A hollow brush roller in a robot vacuum needs a plug at each end, 200,000 a year, and the same piece must serve both. The roller's bore is 16 mm wide with a flat 7 mm from the axis. At one end a 6.6 mm hexagon enters 4 mm from outside and drives with up to 0.2 N m; at the other a 3 mm steel pin, 20 long, is held in the plug and stands out 8.5 mm from its outer face to a bearing. The trough round the roller has a radius of 22 mm, and hair gathers here.

One piece can do both jobs if its hexagon socket and pin hole lie in line. The socket is 6.85 mm across and 4.6 mm deep. Behind it a 2.96 mm hole runs on to the inner end, 13 mm from the face, and grips the pin over about 7 mm. At the bearing end the pin simply passes through the unused socket.

The plug follows the bore's outline 0.04 mm smaller, and its flat carries the torque. Bearing on half the flat over 8 mm of length, 0.2 N m presses with about 5 MPa at the edge, well within ABS. Cement holds the plug in.

A 24 mm flange, 1.5 mm thick, covers the mouth of the bore and keeps hair from working into the joint. A deep groove most of the way round thins the plug, so the moulding sinks less at the fitting faces.

The part in build123d (millimetres):

```python
"""Roller end."""

import math
from functools import cache
from build123d import *

DRAFT = 0.6
DEEP_DRAFT = 0.52  # the plug's sides, in the bore


def polygon(points, r=0):
    face = Face(Wire.make_polygon(points))
    face = face if face.normal_at().Z > 0 else Face(Wire.make_polygon(points[::-1]))
    return face.fillet_2d(r, face.vertices()) if r else face


def rect(x0, x1, y0, y1, r=0):
    return polygon([(x0, y0), (x1, y0), (x1, y1), (x0, y1)], r)


def disc(d, x=0, y=0):
    return Face(Wire.make_circle(d / 2, Plane((x, y, 0))))


def polar(r, angle, centre=(0, 0)):
    return centre[0] + r * math.cos(math.radians(angle)), centre[1] + r * math.sin(math.radians(angle))


def hexagon(across):
    return polygon([polar(across / math.sqrt(3), 60 * k) for k in range(6)])


def drafted(outlines, start, end, draft=DRAFT, plane=Plane.XY):
    """Prisms that have their outlines at start and narrow toward end."""
    root, way, solids = plane.offset(start), plane.z_dir * math.copysign(1, end - start), []
    for outline in outlines if isinstance(outlines, list) else [outlines]:
        for face in outline.faces():
            solid = Solid.extrude(root.location * face, way * abs(end - start))
            walls = [f for f in solid.faces() if abs(f.normal_at().dot(way)) < 0.5]
            solids.append(solid.draft(walls, Plane(root.origin, z_dir=way), draft) if draft else solid)
    return solids


def pad(outlines, start, end, draft=DRAFT, plane=Plane.XY):
    add(drafted(outlines, start, end, draft, plane))


def pocket(outlines, start, end, draft=DRAFT, plane=Plane.XY):
    add(drafted(outlines, start, end, draft, plane), mode=Mode.SUBTRACT)


def plate(outlines, start, end, plane=Plane.XY):
    pad(outlines, start, end, 0, plane)


def pierce(outlines, start, end, plane=Plane.XY):
    pocket(outlines, start, end, 0, plane)


def core_socket(grow=0):
    """The flat carries the torque."""
    return disc(16 + 2 * grow) - rect(-10, 10, 7 + grow, 10)


@cache
def make_roller_end():
    """One takes the gear's hexagon, the other the bearing's pin."""
    with BuildPart() as end:
        plate(disc(24), 0, 1.5)
        pad(core_socket(-0.04), 1.5, 9.5, DEEP_DRAFT)
        pocket((disc(12.8) - disc(9.6)) & rect(-10, 10, -10, 3.6), 9.5, 2)
        pad(disc(7), 9.5, 13)
        pocket(hexagon(6.85), 0, 4.6)
        pierce(disc(2.96), 4.6, 13)
    return end.part


result = make_roller_end()
```
